A thumb pushes this tab sideways, with up to 20 N, to release a server power supply from its bay. It sits on the free end of a steel spring blade 0.8 mm thick; measured from the shoulder where the blade narrows to 11.6 mm high, the blade runs on for 17.5 mm and has 4 mm holes at 5.2 and 12.7 mm. On the side it is pushed toward, a mains plug slides in from the free end, and the widest plug's flank comes within 1.4 mm of the blade's middle plane, so the tab must let itself be nudged aside. Air around it reaches about 70 °C, and the yearly need is 200,000.

The tab has to stay on a thin blade for life without a fastener, so it is moulded over it in PC-ABS V0, which suits the warm air and a flame-retardant enclosure. Plastic flows through the two holes and locks the faces together.

It is 21 mm long, 17 high and 3 thick. That leaves 1.1 mm of plastic on each face of the blade, and 3.5 mm beyond its end, so the thumb never meets steel.

Half the thickness is 1.5 mm, and the widest plug comes to 1.4. A bevel 1 mm deep and 3 long at the free end therefore meets the plug first and eases the blade aside by the last 0.1 mm.

Five curved ribs, 0.3 mm high, give the thumb grip on the opposite face. The sides have 2 degrees of draft from the blade's plane, where the mould parts, and the edges are rounded by 0.6.

CAD program (FreeCAD, mm):

```python
"""Thumb tab. Moulded over the latch's blade, whose middle plane is x = 65.9 and whose middle height is z = 0.

The blade's shoulder lies at y = -9.3 and its free end points to -y; the thumb pushes toward -x.
"""

import math

import FreeCAD as App
import Part
from FreeCAD import Vector

LATCH_H = 15.2
LATCH_T = 0.8
JOG_Y = -6.8
BLADE_END = -26.8
TAB_X, TAB_Y, TAB_L, TAB_H, TAB_T = 65.9, -9.3, 21, 17, 3
TAB_BEVEL = (1, 3)  # leads a C13 plug of up to 22 past the tab
KEYS, KEY_D = (-14.5, -22), 4  # holes that key the thumb tab to the blade


def make_blade():
    """The end of the latch that the tab is moulded over."""
    waist, corner = (LATCH_H + 2.4) / 2 - 3, 0.8  # the blade narrows inside the tab
    x = TAB_X - LATCH_T / 2
    bend = corner * math.sqrt(0.5)
    arc = Part.Arc(
        Vector(x, TAB_Y - corner, waist),
        Vector(x, TAB_Y - corner + bend, waist + corner - bend),
        Vector(x, TAB_Y, waist + corner),
    )
    start = Part.makePolygon(
        [Vector(x, BLADE_END, 0), Vector(x, BLADE_END, waist), Vector(x, TAB_Y - corner, waist)]
    )
    end = Part.makePolygon(
        [
            Vector(x, TAB_Y, waist + corner),
            Vector(x, JOG_Y, waist + corner),
            Vector(x, JOG_Y, 0),
            Vector(x, BLADE_END, 0),
        ]
    )
    wire = Part.Wire(start.Edges + [arc.toShape()] + end.Edges)
    upper = Part.Face(wire).extrude(Vector(LATCH_T, 0, 0))
    blade = upper.fuse(upper.mirror(Vector(0, 0, 0), Vector(0, 0, 1))).removeSplitter()
    keys = [Part.makeCylinder(KEY_D / 2, LATCH_T, Vector(x, y, 0), Vector(1, 0, 0)) for y in KEYS]
    return blade.cut(keys)


def make_rib(y, half, width, height):
    """Arc-shaped slot through (y, 0), with its ends at half to either side."""
    rise, w = half / 2.5, width / 2
    radius = (half**2 + rise**2) / (2 * rise)
    u, v = (radius - rise) / radius * w, half / radius * w
    end = y + rise
    points = [
        (end - u, -half - v),
        (y - w, 0),
        (end - u, half + v),
        (end + v, half + u),
        (end + u, half - v),
        (y + w, 0),
        (end + u, v - half),
        (end + v, -half - u),
        (end - u, -half - v),
    ]
    p = [Vector(TAB_X + TAB_T / 2, py, pz) for py, pz in points]
    arcs = [Part.Arc(p[i], p[i + 1], p[i + 2]).toShape() for i in (0, 2, 4, 6)]
    return Part.Face(Part.Wire(arcs)).extrude(Vector(height, 0, 0))


def make_outline(x, inset):
    """Rounded outline of the tab at x, moved inward by inset."""
    corner = 1.5
    r = corner - inset
    arcs = []
    for sy, sz in ((1, 1), (-1, 1), (-1, -1), (1, -1)):
        centre = Vector(
            x,
            TAB_Y - TAB_L / 2 + sy * (TAB_L / 2 - corner),
            sz * (TAB_H / 2 - corner),
        )
        a, b = Vector(0, sy * r, 0), Vector(0, 0, sz * r)
        middle = (a + b) * math.sqrt(0.5)
        if sy != sz:
            a, b = b, a
        arcs.append(Part.Arc(centre + a, centre + middle, centre + b))
    edges = []
    for arc, following in zip(arcs, arcs[1:] + arcs[:1]):
        edges.append(arc.toShape())
        edges.append(Part.LineSegment(arc.EndPoint, following.StartPoint).toShape())
    return Part.Wire(edges)


draft = TAB_T / 2 * math.tan(math.radians(2))
tab = Part.makeLoft(
    [make_outline(TAB_X, 0), make_outline(TAB_X + TAB_T / 2, draft)], True, True
)
top = max(tab.Faces, key=lambda face: face.CenterOfMass.x)
tab = tab.makeFillet(0.6, top.Edges)
tab = tab.fuse(tab.mirror(Vector(TAB_X, 0, 0), Vector(1, 0, 0)))

corner = Vector(TAB_X - TAB_T / 2, TAB_Y - TAB_L, -TAB_H)
bevel = Part.Face(
    Part.makePolygon(
        [
            corner,
            corner + Vector(TAB_BEVEL[0], 0, 0),
            corner + Vector(0, TAB_BEVEL[1], 0),
            corner,
        ]
    )
).extrude(Vector(0, 0, 2 * TAB_H))
tab = tab.cut(bevel)

# curved grip ribs
for k in range(5):
    tab = tab.fuse(make_rib(TAB_Y - 6.5 - 2.9 * k, 3.6 + 0.6 * k, 0.9, 0.3))

result = tab.cut(make_blade())
Part.show(result)
```
